Two plates, 29 mm apart, form the grip of a pocket bicycle tool and carry its folding tools on two pivots 55 mm apart. Each pivot is a 5.9 mm sleeve with a head at one plate, and a screw into its end with a like head at the other; each 9.5 mm head must bear 3.5 mm outside its plate's inner face, while rings up to 13 mm across press on that inner face; most of the folded shanks lie, at mid-length, about 5 to 10 mm below the line of the pivots, where a finger must reach them. A rider puts up to 20 N m on a tool at one pivot by pushing at the other end, in rain and sweat, and the mass budget allows 12 g a plate, with 200,000 plates needed a year.

The 12 g budget rules out steel, which would weigh about 24 g in this shape. Aluminium 6061-T6 comes to about 8 g. At 200,000 a year it is drop forged, then black anodised against sweat.

The ends have an 8 mm radius, so the flat inner face fully supports a 13 mm ring inside its 0.8 mm edge rounding. Between them the plate narrows to 8.5 mm, only 4.25 mm below the pivot line, which bares the shanks to a finger.

The plate is 4.5 mm thick. A recess 10.5 mm across and 1 mm deep seats each head at the required 3.5 mm and hides its rim. The holes are 6 mm, 0.1 mm over the sleeve. Holes and recesses are machined in one set-up, which keeps the 55 mm true.

The forging parts 1.2 mm from the inner face, with 3 degrees of draft both ways, and the outer edge is rounded by 2 mm for the hand. The plate is symmetrical, so one piece serves both sides.

CAD program (FreeCAD, mm):

```python
"""Side plate. Inner face on z = 0."""

import math

import FreeCAD as App
import Part
from FreeCAD import Vector

PIVOTS = 55  # centre to centre
PLATE_R, WAIST, PLATE_T = 8, 8.5, 4.5
PLATE_PARTING, PLATE_DRAFT = 1.2, 3  # the forging's parting line, from the inner face
PLATE_ROUND, PLATE_BACK_ROUND = 2, 0.8
RECESS_D, RECESS_DEPTH = 10.5, 1
PIVOT_HOLE = 6
machined = True

waist_r = ((PIVOTS / 2) ** 2 + (WAIST / 2) ** 2 - PLATE_R**2) / (2 * PLATE_R - WAIST)


def outline(z):
    """The plate's outline at height z, drawn in by the draft."""
    inset = abs(z - PLATE_PARTING) * math.tan(math.radians(PLATE_DRAFT))
    end_r, half_waist = PLATE_R - inset, WAIST / 2 - inset
    share = end_r / (PLATE_R + waist_r)
    x, y = PIVOTS / 2 * (1 - share), (WAIST / 2 + waist_r) * share
    arcs = [
        Part.Arc(Vector(-x, -y, z), Vector(0, -half_waist, z), Vector(x, -y, z)),
        Part.Arc(Vector(x, -y, z), Vector(PIVOTS / 2 + end_r, 0, z), Vector(x, y, z)),
        Part.Arc(Vector(x, y, z), Vector(0, half_waist, z), Vector(-x, y, z)),
        Part.Arc(Vector(-x, y, z), Vector(-PIVOTS / 2 - end_r, 0, z), Vector(-x, -y, z)),
    ]
    return Part.Wire([arc.toShape() for arc in arcs])


def edges_at(shape, z):
    """The edges that lie at height z."""
    return [e for e in shape.Edges if all(abs(v.Z - z) < 1e-5 for v in e.Vertexes)]


plate = Part.makeLoft([outline(0), outline(PLATE_PARTING), outline(PLATE_T)], True, True)
plate = plate.makeFillet(PLATE_ROUND, edges_at(plate, PLATE_T))
plate = plate.makeFillet(PLATE_BACK_ROUND, edges_at(plate, 0))
if machined:
    for px in (-PIVOTS / 2, PIVOTS / 2):
        hole = Part.makeCylinder(PIVOT_HOLE / 2, PLATE_T + 2, Vector(px, 0, -1))
        recess = Part.makeCylinder(
            RECESS_D / 2, RECESS_DEPTH + 1, Vector(px, 0, PLATE_T - RECESS_DEPTH)
        )
        plate = plate.cut(hole.fuse(recess))

result = plate
Part.show(result)
```
